A vehicle's sheet-steel skirt hangs outside its frame and comes off in two halves. This part joins the top of one skirt side to the frame beam. One design must serve left and right, 80 a year.

Distances are from the beam's centre line and from the vehicle's mid-length.
- Beam: 150 mm wide, with 24 mm corner radii that leave the middle 102 mm of its top flat, and with M12 threads on its centre line at 400, 800, 1,200 and 1,600 mm.
- Skirt: inner face 219 mm outboard; its top edge is 6 mm above the beam's.
- At 341 mm the skirt turns inwards, with an 8 mm inside bend radius.
- At 1,690 mm the part butts against the skirt's end piece and is welded to it.
- A moving edge, 55 mm or more outboard, stops 18 mm above the beam; nothing but screw heads may stand above the skirt.
- Load: 120 kg of skirt per side.

The skirt's top is just 6 mm above the beam, so a flat 6 mm plate on the beam finishes flush with it. No bends are needed, and a flat part turned over serves the other side.

S235 is ample. The skirt hangs 168 mm outside the beam's flat: 1.2 kN x 168 mm is 202 Nm, spread over a plate 1,349 mm long, about 25 MPa.

The plate is 254 mm wide. It reaches from the skirt's inner face to 35 mm beyond the screw line, and so lies on 86 mm of the beam's flat. Four 13.5 mm holes match the M12 threads; their 1.5 mm of play takes up some of the welded skirt's error.

The two corners at the mid-length end have an 8 mm radius. The outer one nests in the skirt's bend, on either side of the vehicle, as the plate is turned over about its length. The inner one lies on the beam and could as well be square. The far end is square for the butt weld.

Laser cutting gives outline and holes in one step.

The part in CadQuery (millimetres):

```python
"""Side ledge.

x runs from the vehicle's centre line, with the beam's at 1025; y from mid-length, with the plate at -y; z up from the beam's top.
"""

import cadquery as cq

WIDTH = 2500
SKIRT_T = 6
BAY_Y = 335
RETURN_R = 8
LEDGE_X, LEDGE_Y, LEDGE_BOLTS = 990, 1690, (400, 800, 1200, 1600)
BEAM_X = 1025
CLEAR = {3: 3.4, 4: 4.5, 5: 5.5, 6: 6.6, 8: 9, 10: 11, 12: 13.5, 16: 17.5}

result = (
    cq.Workplane("XY", origin=(LEDGE_X, -LEDGE_Y, 0))
    .box(WIDTH / 2 - SKIRT_T - LEDGE_X, LEDGE_Y - BAY_Y - SKIRT_T, SKIRT_T, centered=False)
    .edges("|Z and >Y")
    .fillet(RETURN_R)
    .faces(">Z")
    .workplane(origin=(0, 0, 0))
    .pushPoints([(BEAM_X, -y) for y in LEDGE_BOLTS])
    .hole(CLEAR[12])
)
```
